On an underwater vehicle a servo swings a blade across a slot and severs a cord of up to 3 mm that has been led into it. Design the blade.

Datum: the axis of the shaft, with the slot straight ahead.
- Shaft: 6 mm across, with two flats 4.5 mm apart; a washer and nut hold the blade on.
- Slot: 6 mm wide, from 24 to 34 mm ahead, in a plastic plate 0.1 mm under the blade. One flank is the counter edge.
- Swing: 30 degrees to each side of the slot. At rest the slot must be open.
- Torque: 1 N m at most.
- Posts with nuts 6.4 mm across stand 16 mm ahead and 19 mm to each side.
- Height free above the plate: 4 mm.
- Salt water, rinsed after use. One a year.

The servo gives 1 N m / 34 mm = 29 N at the slot's mouth and 42 N at its inner end. That is little for a cord, so the edge must be keen and stay keen. I choose 420 stainless, hardened to 52 HRC; 316 resists salt better but cannot be hardened by heat. Rinsing has to make up for that.

The blank is cut by laser from 2 mm sheet. It reaches 42 mm from the shaft, 8 mm past the slot's mouth, so that a cord lying at the mouth still meets the edge. The blade is 8 mm wide, which leaves about 1.3 mm to the nuts on the posts at either end of the swing.

The edge, from 14 to 42 mm, is ground from the upper side only, at 20 degrees. The lower face stays flat and slides close over the plate, like one half of a pair of scissors. A bore with two flats takes the torque.

CAD program (CadQuery, mm):

```python
"""Knife. Points to -x; its edge faces -y."""

import math
import cadquery as cq

SHAFT_D = 6
KNIFE_T = 2
KNIFE_L = 42
KNIFE_W = 8
KNIFE_FLATS = 4.5
KNIFE_EDGE, KNIFE_BEVEL = (-KNIFE_L, -14), 20

seat = (
    cq.Workplane("XY")
    .circle(SHAFT_D / 2 + 0.08)
    .extrude(KNIFE_T)
    .intersect(cq.Workplane("XY").rect(SHAFT_D + 1, KNIFE_FLATS + 0.15).extrude(KNIFE_T))
)

run = KNIFE_T / math.tan(math.radians(KNIFE_BEVEL))
bevel = (
    cq.Workplane("YZ")
    .workplane(offset=KNIFE_EDGE[0])
    .polyline([(-KNIFE_W / 2, 0), (run - KNIFE_W / 2, KNIFE_T), (-KNIFE_W / 2, KNIFE_T)])
    .close()
    .extrude(KNIFE_EDGE[1] - KNIFE_EDGE[0])
)

knife = (
    cq.Workplane("XY")
    .circle(6.5)
    .extrude(KNIFE_T)
    .union(cq.Workplane("XY").center(-KNIFE_L / 2, 0).rect(KNIFE_L, KNIFE_W).extrude(KNIFE_T))
    .cut(seat)
    .cut(bevel)
)

result = knife
```
